Replaceable gripping face for a bench vise; each vise has two.

- Seat: a rebate in an iron jaw, 125 mm long, with a ledge below. The iron behind rises 18 mm above the ledge at the middle. The plate must rise 20, so that its top stands 2 mm above the iron. The gripping face must stand 10 mm in front of the seat's back.
- Held by two M5 countersunk screws, 18 mm long, with 90 degree heads 9.2 mm across. They sit 37.5 mm either side of the middle, 10 mm above the ledge, in holes tapped 10 mm deep.
- Grips steel bar, sheet and rough castings with up to 15 kN, often on a small area, without letting them slip up or sideways.
- Files and saws will touch it. The screws must not mark the work.
- Bare, lightly oiled, indoors.

Yearly need: 8,000.

Small, hard work loads the face locally, so the plate has to be much harder than the iron behind it. I use 42CrMo4, hardened to about 50 HRC. It is milled from flat bar to 125 x 20 x 10 mm. Grooves and holes are made while the steel is soft, and the back and long edges are ground after hardening.

Slip can come from any side, so two sets of V-grooves cross at 30 degrees either side of the plate's length. They are spaced 10 mm along it and only 0.4 mm deep, which leaves most of the face flat and limits the marks on the work.

The 5.5 mm holes give the screws some play. Countersinks of 11 mm put the heads 0.5 mm below the face, and 8.5 mm of screw then reaches into the jaw. The screws only hold the plate in place, since the grip presses it against its seat.

The part in FreeCAD (millimetres):

```python
"""Jaw plate. Its back on z = 0, its length along x."""

import FreeCAD as App
import Part
from FreeCAD import Vector

JAW_W = 125
PLATE_H, PLATE_T = 20, 10
GROOVE_PITCH, GROOVE_ANGLE, GROOVE_DEPTH, GROOVES = 10, 30, 0.4, 16
SCREW_Y = 37.5
SCREW_HOLE = 5.5
SINK_D = 11

x0 = -1.5 * PLATE_H
profile = Part.makePolygon([
    Vector(x0, 0, -GROOVE_DEPTH),
    Vector(x0, 1, 1 - GROOVE_DEPTH),
    Vector(x0, -1, 1 - GROOVE_DEPTH),
    Vector(x0, 0, -GROOVE_DEPTH),
])
groove = Part.Face(profile).extrude(Vector(3 * PLATE_H, 0, 0))

plate = Part.makeBox(JAW_W, PLATE_H, PLATE_T, Vector(-JAW_W / 2, -PLATE_H / 2, 0))
for x in (-SCREW_Y, SCREW_Y):
    top = Vector(x, 0, PLATE_T)
    down = Vector(0, 0, -1)
    plate = plate.cut(Part.makeCylinder(SCREW_HOLE / 2, PLATE_T, top, down))
    plate = plate.cut(Part.makeCone(SINK_D / 2, 0, SINK_D / 2, top, down))

for way in (-1, 1):
    cutter = groove.rotated(Vector(0, 0, 0), Vector(0, 0, 1), way * GROOVE_ANGLE)
    grooves = [
        cutter.translated(Vector((i - (GROOVES - 1) / 2) * GROOVE_PITCH, 0, PLATE_T))
        for i in range(GROOVES)
    ]
    plate = plate.cut(grooves)

result = plate.removeSplitter()
Part.show(result)
```
